A robot's turret must turn a little over a full circle and then stop. A lever in the fixed base lets the turret's lug tip it either way, and blocks the lug once it rests. Design that lever. Datum: its pivot, with the lever upright.

- Pivot: bought bush, 25 mm outside and 30 long, on a horizontal pin.
- It stands in a slot 31 mm wide whose floor is 44 mm below the pivot. The turning table passes 236 mm above.
- It leans 21° each way. Bought buffers, 50 × 28 × 18 mm with two M6 screws 28 mm apart, then meet the slot's ends. Their outer faces lie 60 mm from the lever's centreline, 120 mm up.
- At rest, the lug's upright face bears on it 54 mm sideways from the pivot, from 200 mm up. Seen from above, that face is turned 7° from the lever's side, and touches first the edge that lies away from the turret's axis.
- Peak force 47 kN, sideways.
- Oil mist and dust; 10,000 a year.

All the work lies in one plane, so a flat lever will do: 25.4 mm S355 plate, cut by plasma, then drilled, tumbled and blackened. It is thinner than the slot, and the longer bush keeps it off the walls.

The outline is the same on both sides, as the lug comes from either. Flanks 84 mm apart put the 18 mm buffers' faces at 60 mm. Above them the lever narrows to a neck, then widens to a 60 mm head. The head's sides are undercut by 21°, so at rest the loaded side stands upright, as the lug's face does. Seen from above the two are 7° askew, so the lug bears on the plate's outer edge and not on its whole side.

At rest the force acts about 218 mm along the lever, on its side and 21° off square. The worst place is the neck, 38 mm wide at 202 mm, where the force has a lever of 24 mm: 47,000 × 24 / (25.4 × 38² / 6) = 185 MPa of bending. The pull of 16.8 kN adds about 17 MPa. It acts at the plate's outer edge, 12.7 mm off the middle, and the skewed lug also pushes inward with 47 × tan 7° = 5.8 kN, 16 mm above the neck. Both bend the neck flatwise: (16,800 × 12.7 + 5,800 × 16) / (38 × 25.4² / 6) = 75 MPa. The sum of 277 MPa is still under the yield of 345 MPa for this thickness. The edge itself is crushed at the first hard stop, by about 0.7 mm, until it bears some 5 mm wide.

The top is 232 mm from the pivot. Its corners swing at 233.5 mm and clear the table by 2.5 mm. The cropped heel clears the slot's floor.

CAD program (build123d, mm):

```python
"""Swing dog, drawn lying flat: the pivot runs along z through the origin, x points up the lever and y sideways."""

import math
from collections import namedtuple
from build123d import *

PITCH = {3: 0.5, 4: 0.7, 5: 0.8, 6: 1, 8: 1.25, 10: 1.5, 12: 1.75, 16: 2, 24: 3}
STOP_SCREWS = [(-14, 0), (14, 0)]
DOG_T = 25.4
DOG_L = 232
DOG_HEAD, DOG_FLANK, DOG_HEEL, DOG_PAD = 30, 42, 32, 120
DOG_BUSH = 25
X, Y, Z = Vector(1, 0, 0), Vector(0, 1, 0), Vector(0, 0, 1)
ORIGIN = Location()
Holes = namedtuple("Holes", "at points d depth kind fine", defaults=("tapped", None))


def seat(at, out, across=None):
    """A place whose z axis points along out."""
    return Plane(at, x_dir=across or (Z if abs(out.X) > 0.9 else X), z_dir=out).location


def up(z):
    return Pos(0, 0, z)


def outline(points, plane=Plane.XY):
    """A sketch through points (a, b) or (a, b, corner radius)."""
    with BuildSketch(plane) as sketch:
        Polygon(*[p[:2] for p in points], align=None)
        for a, b, radius in (p for p in points if len(p) == 3):
            fillet(sketch.vertices().sort_by_distance((a, b, 0))[0], radius)
    return sketch.sketch


def spun(points, at=ORIGIN):
    """A body of revolution through points (r, z) about the z axis of at."""
    with BuildPart() as body:
        revolve(outline(points, Plane.XZ), Axis.Z)
    return at * body.part


def slab(axis, points, start, end, draft=0.0, edge=0.0, both=False):
    """An outline across the axis, drawn in the other two coordinates at start and extruded to end; its far edge, or both, rounded."""
    plane, way = {"X": (Plane.YZ.offset(start), X), "Y": (Plane.XZ.offset(-start), Y), "Z": (Plane.XY.offset(start), Z)}[axis]
    way = way * math.copysign(1, end - start)
    face = outline(points, plane).face()
    with BuildPart() as body:
        extrude(face if face.normal_at().dot(way) > 0 else -face, abs(end - start), dir=way)
        if draft:
            walls = [f for f in body.faces() if abs(f.normal_at().dot(way)) < 0.5]
            add(body.solid().draft(walls, Plane(plane.origin, z_dir=way), draft), mode=Mode.REPLACE)
        if edge:
            ends = body.faces().sort_by(Axis((0, 0, 0), way))
            fillet(ends[-1].edges() + (ends[0].edges() if both else []), edge)
    return body.part


def cut(*shapes):
    if shapes:
        add(list(shapes), mode=Mode.SUBTRACT)


def stop_holes(at):
    return Holes(at, STOP_SCREWS, 6, 13)


def drilled(holes):
    """The drill's diameter and depth under a thread, a reamed seat or a plain hole."""
    if holes.kind == "tapped":
        pitch = holes.fine or PITCH[holes.d]
        return round(holes.d - pitch + 0.01, 1), holes.depth + 2 * pitch
    return (round(holes.d) - 0.2 if holes.d < 13 else holes.d - 0.5, holes.depth) if holes.kind == "reamed" else (holes.d, holes.depth)


def drill(*patterns):
    tools = []
    for holes in patterns:
        d, depth = drilled(holes)
        step = [(d / 2, -holes.depth), (d / 2, -depth)] if depth > holes.depth else [(d / 2, -depth)] * (d < holes.d)
        tool = spun([(0, 0.5), (holes.d / 2, 0.5), (holes.d / 2, -holes.depth), *step, (0, -depth - 0.3 * d)])
        tools += [holes.at * Pos(*p) * tool for p in holes.points]
    cut(*tools)


def dog_outline(*half):
    return [*half, *((x, -y, *r) for x, y, *r in half[::-1])]


DOG_OUTLINE = dog_outline((-DOG_HEEL, -16), (-12, -DOG_HEEL), (DOG_PAD - 30, -DOG_FLANK), (DOG_PAD + 30, -DOG_FLANK), (DOG_L - 30, 11 - DOG_HEAD), (DOG_L - 2, -DOG_HEAD), (DOG_L, 4 - DOG_HEAD))
DOG_PADS_AT = [seat((DOG_PAD, s * DOG_FLANK, DOG_T / 2), Y * s) for s in (-1, 1)]
DOG_HOLES = [Holes(up(DOG_T), [(0, 0)], DOG_BUSH, DOG_T + 2, "reamed"), *(stop_holes(at) for at in DOG_PADS_AT)]

with BuildPart() as dog:
    add(slab("Z", DOG_OUTLINE, 0, DOG_T))
    drill(*DOG_HOLES)

result = dog.part
```
